In a robot's waist, a motor beside the turning axis drives a hollow reducer through one gear pair. Design the large gear, which sits on the axis with the cables passing through it.

- Pinion: 25 teeth, module 2.5, 20 degrees, 24 mm wide, 140 mm from the axis. It starts 1 mm below the datum.
- Datum: the reducer's input face. It has a 90 mm spigot, 4 mm high, and six M6 threads on a 112 mm circle.
- A fixed 70 mm cable tube runs through the middle.
- The free end runs in a ball bearing 85 x 110 x 13 that starts 28 mm above the datum.
- The chamber is 244 mm across and greased. Its roof is 25 mm above the datum.
- Torque 99 N m at peak, both ways; 575 rpm.
- One per robot, 150 a year.

Centre distance and pinion fix the tooth count: 2 x 140 / 2.5 - 25 = 87. The tip circle is 222.5 mm and clears the chamber.

At peak the teeth carry 99 / 0.109 = 910 N, which is light for a 22 mm face. Reversing duty is a matter of wear, so the gear is 16MnCr5: turned, drilled, hobbed, case-hardened and ground. The teeth are cut 0.1 mm thin for backlash.

A 76 mm bore leaves 3 mm around the cable tube. A 90 mm recess, 5 mm deep, centres the gear on the reducer's spigot without bottoming. Six M6 heads sink 7 mm into the web, outside the 93 mm hub.

The hub ends in a shoulder at 28 mm and an 85 mm journal, 13 mm long, for a press fit in the bearing. Three 6.6 mm holes in the web hold the gear down for machining.

The part in CadQuery (millimetres):

```python
"""Centre gear."""

import math
import cadquery as cq

CLEAR = {3: 3.4, 4: 4.5, 5: 5.5, 6: 6.6, 8: 9, 10: 11, 12: 13.5, 16: 17.5}
SINK = {5: 9.5, 6: 11, 8: 14, 10: 17.5, 12: 20}  # counterbores
LEAD_IN = 0.8
TIGHT = 0.02
CHAMBER_Z = 50
GEAR_MODULE = 2.5
WHEEL_TEETH = 87
GEAR_Z = 22
GEAR_W = 22
BACKLASH = 0.1
WHEEL_BORE, WHEEL_REGISTER, WHEEL_PCD = 76, 90, 112
WHEEL_BEARING = (85, 110, 13)
TOOLING_D = 6.6  # holes that the gear is screwed down by for machining


def sin(a):
    return math.sin(math.radians(a))


def cos(a):
    return math.cos(math.radians(a))


def turned(outside):
    """A solid of revolution about Z from its outside corners (r, z)."""
    profile = [*outside, (0, outside[-1][1]), (0, outside[0][1])]
    return cq.Workplane("XZ").polyline(profile).close().revolve(360, (0, 0, 0), (0, 1, 0))


def step_up(d, start, end, lead=LEAD_IN):
    """A diameter from start to end, with a lead-in at its end."""
    return [(d / 2, start), (d / 2, end - lead), (d / 2 - lead, end)]


def bored(d, start, end):
    return [(d / 2 + LEAD_IN, start), (d / 2, start + LEAD_IN), (d / 2, end - LEAD_IN), (d / 2 + LEAD_IN, end)]


def gear_outline(teeth):
    """Involute teeth at 20 degrees, the first centred on +x."""
    pitch_r = GEAR_MODULE * teeth / 2
    base, tip, root = pitch_r * cos(20), pitch_r + GEAR_MODULE, pitch_r - 1.25 * GEAR_MODULE
    middle = (root + tip) / 2

    def involute(r):
        return math.degrees(math.sqrt((r / base) ** 2 - 1) - math.acos(base / r))

    def at(k, r, side):
        half = 90 / teeth - math.degrees(BACKLASH / 2 / pitch_r) + involute(pitch_r) - involute(r)
        a = 360 * k / teeth + side * half
        return (r * cos(a), r * sin(a))

    outline = cq.Workplane("XY").moveTo(*at(0, root, -1))
    for k in range(teeth):
        if k:
            outline = outline.lineTo(*at(k, root, -1))
        outline = (
            outline.threePointArc(at(k, middle, -1), at(k, tip, -1))
            .lineTo(*at(k, tip, 1))
            .threePointArc(at(k, middle, 1), at(k, root, 1))
        )
    return outline.close()


WHEEL_SHOULDER = CHAMBER_Z - GEAR_Z
WHEEL_L, WHEEL_SINK, WHEEL_HOLES_PCD = WHEEL_SHOULDER + WHEEL_BEARING[2], 7, 176
WHEEL_HUB = [(WHEEL_BEARING[0] / 2 + 4, GEAR_W), (WHEEL_BEARING[0] / 2 + 4, WHEEL_SHOULDER), *step_up(WHEEL_BEARING[0] + TIGHT, WHEEL_SHOULDER, WHEEL_L)]
WHEEL_INSIDE = [*bored(WHEEL_REGISTER, 0, 5)[:2], (WHEEL_REGISTER / 2, 5), (WHEEL_BORE / 2, 5), *bored(WHEEL_BORE, 0, WHEEL_L)[2:]]

gear = (
    gear_outline(WHEEL_TEETH)
    .extrude(GEAR_W)
    .union(turned(WHEEL_HUB))
    .cut(turned(WHEEL_INSIDE))
    .copyWorkplane(cq.Workplane("XY", origin=(0, 0, GEAR_W)))
    .polarArray(WHEEL_PCD / 2, 30, 360, 6)
    .cboreHole(CLEAR[6], SINK[6], WHEEL_SINK)
    .polarArray(WHEEL_HOLES_PCD / 2, 0, 360, 3)
    .hole(TOOLING_D)
)

result = gear
```
